When a child holds a walking toy's legs, its crank shaft must stop while the gear on it keeps turning. This part is fixed to the shaft and holds the gear up to about 0.1 N m. 100,000 a year.

The datum is the face where part and gear meet; minus is toward the gear.

- Shaft: 4 mm steel, knurled from −4.7 to +1.2 mm, with a 7.6 mm collar whose near face is at −6.2 mm.
- Gear: 2.8 mm thick, with a 6.1 mm bore in which it must turn and slide. A recess in its back, 8 mm across and 1.2 mm deep, seats the spring and leaves 1.6 mm of that bore. Its face has six radial grooves, 0.64 mm deep with 37° flanks, from 4.45 to 6.4 mm radius.
- A coil spring, 6.3 mm inside, stands between collar and gear and pushes with 13 N, or 15 N when the gear is lifted by 0.6 mm.
- Another wheel crosses close to the shaft from +1.6 mm onward, and a pinion turns 7.85 mm from the axis.

The part has to grip steel, carry a sliding gear and let ridges ride over each other, so acetal suits all three jobs.

A disc 13 mm across and 1.2 mm thick stays inside the 7.85 mm radius and 0.4 mm short of the crossing wheel. Six ridges on it, 0.6 mm high with 35° flanks, fill the gear's grooves. With 13 N at a mean radius of 5.4 mm, they begin to climb at about 73 N mm at a friction of 0.2 and 98 at 0.35. At the top the spring pushes with 15 N, so they let go only at about 85 and 113 N mm, and the slip torque must be tested.

The sleeve is 6.0 mm across where the gear slides. Beyond that it tapers by 2° inside the spring, which eases moulding.

Its end meets the shaft's collar at −6.2 mm. This stop sets the spring's length without a gauge. The bore is 3.96 mm, pressed over the knurl, with a flared mouth to start it straight. The wall round it is 1 mm under the gear and thins to 0.6 mm at the mouth.

CAD program (build123d, mm):

```python
"""Clutch disc. It is pressed on the knurl of the shaft until its sleeve meets the collar."""

import math
from build123d import *

TIGHT = 0.04  # interference of the bore on the shaft, in diameter
CLUTCH_X, OUTPUT_W = -2.4, 2.8  # where gear and disc meet, measured from the middle of the gearbox (in this program they meet at h = 0), and the gear's thickness
CLUTCH_R = 6.5
CLUTCH_T = 1.2
CLUTCH_SLEEVE_D = 6
CLUTCH_TEETH, CLUTCH_TOOTH, CLUTCH_FLANK = 6, 0.6, 35
SPRING_D = 7.7
SPRING_L = 4.6
SPRING_SEAT = 1.2
CRANK_SHAFT_D = 4
CRANK_COLLAR_X = CLUTCH_X - OUTPUT_W + SPRING_SEAT - SPRING_L


def tan(degrees):
    return math.tan(math.radians(degrees))


def rect(u0, u1, v0, v1):
    return [(u0, v0), (u1, v0), (u1, v1), (u0, v1)]


def sides(outline, h):
    """The edges of an outline at h, which is a height or a function of v."""
    points = [Vector(p[0], p[1], h(p[1]) if callable(h) else h) for p in outline]
    corners = [i for i, p in enumerate(outline) if len(p) == 2]
    if not corners:
        return [Edge.make_spline(points, periodic=True)]
    runs = [(points * 2)[a : b + 1] for a, b in zip(corners, corners[1:] + [corners[0] + len(points)])]
    return [Edge.make_line(*run) if len(run) == 2 else Edge.make_three_point_arc(*run) if len(run) == 3 else Edge.make_spline(run) for run in runs]


def flank(low, high):
    """The face between two edges: flat if they lie in one plane, and ruled if not."""
    a, b, c, d = low @ 0, low @ 1, high @ 1, high @ 0
    if low.geom_type == GeomType.LINE and abs((b - a).cross(d - a).normalized().dot(c - a)) < 1e-8:
        return Face(Wire.make_polygon([a, b, c, d]))
    return Face.make_surface_from_curves(low, high)


def stack(*levels):
    """A solid through (outline, h) levels."""
    edges = [sides(outline, h) for outline, h in levels]
    flanks = [flank(*pair) for low, high in zip(edges, edges[1:]) for pair in zip(low, high)]
    return Solid(Shell([Face(Wire(edges[0])), *flanks, Face(Wire(edges[-1]))]))


def cone(at, d, h0, h1, draft=0):
    """A round solid, d across at h0 and narrower by the draft toward h1."""
    plane = Plane((*at, h0), x_dir=(0.6, 0.8, 0), z_dir=(0, 0, h1 - h0))
    length = abs(h1 - h0)
    return Solid.make_cone(d / 2, d / 2 - length * tan(draft), length, plane) if draft else Solid.make_cylinder(d / 2, length, plane)


def clutch_teeth(grow=0):
    """Radial ridges under h = 0, whose flanks lift the gear when the legs are held."""
    top = 0.4 + grow
    low, inner, outer = top + CLUTCH_TOOTH / tan(CLUTCH_FLANK), SPRING_D / 2 + 0.8 - 5 * grow, CLUTCH_R - 0.3 + 5 * grow
    ridge = stack((rect(inner, outer, -low, low), 0), (rect(inner, outer, -top, top), -CLUTCH_TOOTH - grow))
    return [Rot(0, 0, 360 * i / CLUTCH_TEETH) * ridge for i in range(CLUTCH_TEETH)]


end = CRANK_COLLAR_X - CLUTCH_X
with BuildPart() as clutch:
    add([cone((0, 0), 2 * CLUTCH_R, 0, CLUTCH_T), cone((0, 0), CLUTCH_SLEEVE_D, 0, -OUTPUT_W), cone((0, 0), CLUTCH_SLEEVE_D, -OUTPUT_W, end, 2), *clutch_teeth()])
    add([cone((0, 0), CRANK_SHAFT_D - TIGHT, end, CLUTCH_T), cone((0, 0), CRANK_SHAFT_D + 0.5, end, end + 0.6, 30)], mode=Mode.SUBTRACT)

result = clutch.part
```
